Where a rolling cable carrier ends, its two cables must be held so that their bending never reaches the soldered joints. The lower half of the grip exists; this piece is the upper half.

Datum: the lower half's flat top is z = 0, its edge toward the carrier is x = 0, and y = 0 is its middle.

- The lower half is 60 mm wide. Steps 2 mm high rise at both sides from x = 12.5.
- It has two half-round grooves along x at y = ±10, for round cables of 4.2 mm. The cables' centres lie at z = 0.
- M3 × 12 screws come up from below through 3.4 mm holes at x = 4.5, y = ±19, and stand 6 mm above z = 0.
- The jackets must be held firmly against a few newtons, but not cut.
- Cables are fitted last and may be replaced.
- 120 a year.

Both screws come from below, so this piece carries the threads: M3, 7 mm deep for 6 mm of screw. A body 12 mm high leaves solid metal above them.

The grip comes from the grooves. They have the cable's 4.2 mm diameter, but their centres lie 0.4 mm below the joint face, which makes them 1.7 mm deep. With 2.1 mm below, the cable has 3.8 mm and is squeezed by 0.4 mm over a length of 12 mm. The two flat faces meet before the jacket is crushed further, however hard the screws are turned.

The piece spans the full 60 mm, and its 12 mm length leaves 0.5 mm before the steps, so that it stays clear of them. The screws keep it from creeping along the cables, as they have only 0.2 mm of play to each side in their holes. The upper edge away from the carrier is rounded to 10 mm. It is milled from 6061 and anodised.

CAD program (build123d, mm):

```python
"""Right cable clamp."""

from functools import cache
from build123d import *

RIGHT_W = 60
CARRIER_T = 24
CLAMP_L = 12
CLAMP_R = 10
CABLE_D = 4.2
CABLE_PITCH = 20
CABLE_SQUEEZE = 0.4
CLAMP_SCREW_X = 4.5
CLAMP_SCREW_Y = 19
PITCH = {2.5: 0.45, 3: 0.5, 4: 0.7, 5: 0.8, 6: 1, 10: 1, 12: 1, 17: 1}
BOTH = (-1, 1)
PX = (1, 0, 0)
DOWN = (0, 0, -1)


def span(size, middle=0):
    return middle - size / 2, middle + size / 2


def facing(way, points):
    """Places at the points, with their z along way."""
    return [Location(Plane(p, z_dir=way)) for p in points]


def profile(plane, corners, w, mode=Mode.ADD):
    """An outline of (u, v) or (u, v, radius) corners on the plane, extruded from w[0] to w[1]."""
    with BuildSketch(plane.offset(w[0])) as outline:
        Polygon(*[c[:2] for c in corners], align=None)
        for u, v, radius in (c for c in corners if len(c) == 3):
            fillet(outline.vertices().sort_by_distance((u, v, 0))[0], radius)
    extrude(outline.sketch, amount=w[1] - w[0], dir=plane.z_dir, mode=mode)


@cache
def turned(*outline):
    """A solid of (radius, z) corners about z."""
    with BuildPart() as part:
        with BuildSketch(Plane.XZ):
            Polygon((0, outline[0][1]), *[c for c in outline if c[0]], (0, outline[-1][1]), align=None)
        revolve(axis=Axis.Z)
    return part.part


def bore(face, points, *outline, mode=Mode.SUBTRACT):
    shape = turned(*outline)
    with Locations(*facing(face, points)):
        add(shape, mode=mode)


def drill(face, points, d, depth, blind=False):
    """Holes in the face that looks along `face`; a blind one ends in the drill's point."""
    bore(face, points, (d / 2, 0), (d / 2, -depth), (0, -depth - 0.3 * d * blind))


def tap(face, points, d, depth):
    """Blind threads, drilled three pitches deeper."""
    core, drilled = (d - PITCH[d]) / 2, depth + 3 * PITCH[d]
    bore(face, points, (d / 2, 0), (d / 2, -depth), (core, -depth), (core, -drilled), (0, -drilled - 0.6 * core))


CLAMP_SCREWS = [(CLAMP_SCREW_X, s * CLAMP_SCREW_Y) for s in BOTH]
width = RIGHT_W

with BuildPart() as part:
    profile(Plane.XZ, [(0, 0), (CLAMP_L, 0), (CLAMP_L, CARRIER_T / 2, CLAMP_R), (0, CARRIER_T / 2)], span(width))
    drill(PX, [(CLAMP_L, y, -CABLE_SQUEEZE) for y in span(CABLE_PITCH)], CABLE_D, CLAMP_L)  # shallow grooves squeeze the jackets
    tap(DOWN, [(*p, 0) for p in CLAMP_SCREWS], 3, 7)

result = part.part
```
